The centre bar connection of a thyristor module needs a conductor from chip to screw. Datum: the screw's axis, z 0 at the heat sink.

- Top: an M6 screw from above into a loose nut, 10 mm across flats, whose top rests at z 28.1. The contact face is at z 29.5. The nut is dropped in last and must then be held in.
- Bottom: soldered to a 14.5 mm square contact centred at x 11, y 0, top at z 6.48. Its corner towards −x and −y is cut off, 6 mm along each side, to free the chip's gate. A wire is soldered on it along y −5.8; leave that free.
- Between: it leaves the housing through a slot centred at y 11.4, 13.6 mm long in x and 1.6 wide.
- Soft gel reaches z 15, then cast resin to z 18.5.
- The bar may pull up with 100 N, which must not reach the solder. Heat moves the resin about 0.06 mm against the chip.
- 251 A rms; 50,000 a year.

The screw, slot and chip contact don't line up, so one strip must travel sideways as well as up. It is stamped from 1.2 mm copper, 13 mm wide, and nickel plated.

The foot lies flat on the contact over about 8.6 × 13 mm and stops short of the wire. From there the strip turns up, runs back as an arm 4.5 mm higher, and steps 11 mm aside to the riser. The step's neck is at least 10.2 × 1.2 = 12 mm², or about 21 A/mm². This long loop lies in the gel and bends when the resin moves; the estimated 35 N on the foot is still to be tested.

Two ears widen the riser to 16 mm at z 14.5 to 16.5. The resin closes over them and takes the bar's pull.

The lug stands upright while the housing is lowered, then folds over the nut and traps it. Its hole is 6.8 mm wide and 7.8 mm long along the strip, which absorbs bending error.

The model, in FreeCAD:

```python
"""Middle terminal. Its foot lies on the chip's contact; the arm steps aside to the riser.

Drawn a quarter turn from the brief: x here is the brief's y, and y here is the brief's -x. Origin and z are the same.
"""

import math
import FreeCAD as App
import Part
from FreeCAD import Vector

HEIGHT = 29.5
LUG_W, LUG_T, LUG_TIP, LUG_CORNER, LUG_HOLE_L, LUG_HOLE_W = 13, 1.2, 6.8, 1.5, 7.8, 6.8
MIDDLE_REACH = 12
BEND_R = 1  # inside all bends of strip
LOOP_H = 4.5  # the leg loops out and back in the gel, and gives to the housing's growth (0.6 kN/mm)
MIDDLE_LOOP = 14.8
MIDDLE_FOOT = 10.2
STEP_INSET, STEP_R = 2.3, 0.6  # the arm steps aside between two bends
EAR_SPAN, EAR_H, EAR_Z = 16, 2, 15.5  # two ears key the riser into the cast resin
BASE_T = 3
BOW = 0.1
BASE_Z = BASE_T + BOW  # top of the baseplate, at its fixing screws
TILE_T = 0.38
FOIL_T = 0.3
CHIP_T = 0.4
CHIP_X = 11
BUFFER_T = 0.5
FOIL_Z = BASE_Z + FOIL_T + TILE_T
STACK_Z = FOIL_Z + FOIL_T
STACK_H = 2 * BUFFER_T + CHIP_T
BRIDGE_T = 1
ANODE_A_Z = STACK_Z + BRIDGE_T
CATHODE_Z = ANODE_A_Z + STACK_H  # top of the chip's contact


def strip(path, thickness, width, radius=BEND_R):
    """Strip bent along a centre line of (x, z) corners, all of them square."""
    points = [Vector(x, -width / 2, z) for x, z in path]
    r = radius + thickness / 2
    edges = []
    # out along one side and back along the other
    for run in (points, points[::-1]):
        ways = [(b - a).normalize() for a, b in zip(run, run[1:])]
        offsets = [Vector(0, 1, 0).cross(way) * (thickness / 2) for way in ways]
        start = run[0] + offsets[0]
        for i in range(1, len(run) - 1):
            before, after = ways[i - 1], ways[i]
            centre = run[i] + (after - before) * r
            a = run[i] - before * r + offsets[i - 1]
            b = run[i] + after * r + offsets[i]
            middle = centre + (before - after).normalize() * (a - centre).Length
            edges += [Part.makeLine(start, a), Part.Arc(a, middle, b).toShape()]
            start = b
        end = run[-1] + offsets[-1]
        edges += [Part.makeLine(start, end), Part.makeLine(end, run[-1] - offsets[-1])]
    return Part.Face(Part.Wire(edges)).extrude(Vector(0, width, 0))


MIDDLE_LEG = MIDDLE_REACH, MIDDLE_LOOP, MIDDLE_FOOT, CATHODE_Z


def terminal_path(reach, loop, foot, seat, folded):
    """Foot, back, arm, riser and lug. The lug stands upright until the resin has set."""
    x, low, top = reach - LUG_T / 2, seat + LUG_T / 2, HEIGHT - LUG_T / 2
    leg = [(x - loop + foot, low), (x - loop, low), (x - loop, low + LOOP_H), (x, low + LOOP_H)]
    if folded:
        return [*leg, (x, top), (-LUG_TIP, top)]
    return [*leg, (x, top + x + LUG_TIP - (2 - math.pi / 2) * (BEND_R + LUG_T / 2))]


def terminal(path):
    """The strip with its ears, its hole and its clipped corners."""
    tip = Vector(path[-1][0], 0, path[-1][1])
    along = Vector(path[-2][0], 0, path[-2][1]) - tip

    x = max(path)[0] - LUG_T / 2
    ears = Part.makeBox(LUG_T, LUG_W, 2 * EAR_H, Vector(x, -LUG_W / 2, EAR_Z - EAR_H))
    ears = ears.fuse(Part.makeBox(LUG_T, EAR_SPAN, EAR_H, Vector(x, -EAR_SPAN / 2, EAR_Z - EAR_H / 2)))
    ears = ears.removeSplitter()
    corners = [e for e in ears.Edges
               if e.BoundBox.XLength > LUG_T / 2 and abs(e.CenterOfMass.z - EAR_Z) < 0.75 * EAR_H]
    ears = ears.makeFillet(STEP_R, corners)

    # hole and corners, drawn with the tip at the origin and the lug along x
    r, c = LUG_HOLE_W / 2, (LUG_HOLE_L - LUG_HOLE_W) / 2
    left, right = LUG_TIP - c, LUG_TIP + c
    slot = Part.Wire([
        Part.makeLine(Vector(left, -r, -LUG_T), Vector(right, -r, -LUG_T)),
        Part.Arc(Vector(right, -r, -LUG_T), Vector(right + r, 0, -LUG_T), Vector(right, r, -LUG_T)).toShape(),
        Part.makeLine(Vector(right, r, -LUG_T), Vector(left, r, -LUG_T)),
        Part.Arc(Vector(left, r, -LUG_T), Vector(left - r, 0, -LUG_T), Vector(left, -r, -LUG_T)).toShape(),
    ])
    outlines = [slot]
    for y in (-LUG_W / 2, LUG_W / 2):
        outlines.append(Part.makePolygon([
            Vector(LUG_CORNER, y, -LUG_T),
            Vector(0, y + LUG_CORNER, -LUG_T),
            Vector(-LUG_CORNER, y, -LUG_T),
            Vector(0, y - LUG_CORNER, -LUG_T),
            Vector(LUG_CORNER, y, -LUG_T),
        ]))
    across = Vector(0, 1, 0)
    lug = App.Placement(tip, App.Rotation(along, across, along.cross(across), "XYZ"))
    cutters = [Part.Face(w).extrude(Vector(0, 0, 2 * LUG_T)).transformed(lug.toMatrix()) for w in outlines]

    return strip(path, LUG_T, LUG_W).fuse(ears).removeSplitter().cut(cutters)


folded = True

foot, heel, (back, z), (front, _), *lug = terminal_path(*MIDDLE_LEG, folded)
near, far = back + STEP_INSET, front - STEP_INSET
middle = terminal([(near, z), (front, z), *lug])
leg = strip([foot, heel, (back, z), (far, z)], LUG_T, LUG_W).translated(Vector(0, -CHIP_X, 0))
middle = middle.fuse(leg).removeSplitter()
steps = [e for e in middle.Edges
         if e.BoundBox.ZLength > LUG_T / 2
         and near - STEP_R / 2 < e.CenterOfMass.x < far + STEP_R / 2
         and abs(e.CenterOfMass.z - z) < LUG_T]
middle = middle.makeFillet(STEP_R, steps)

result = middle
Part.show(result)
```
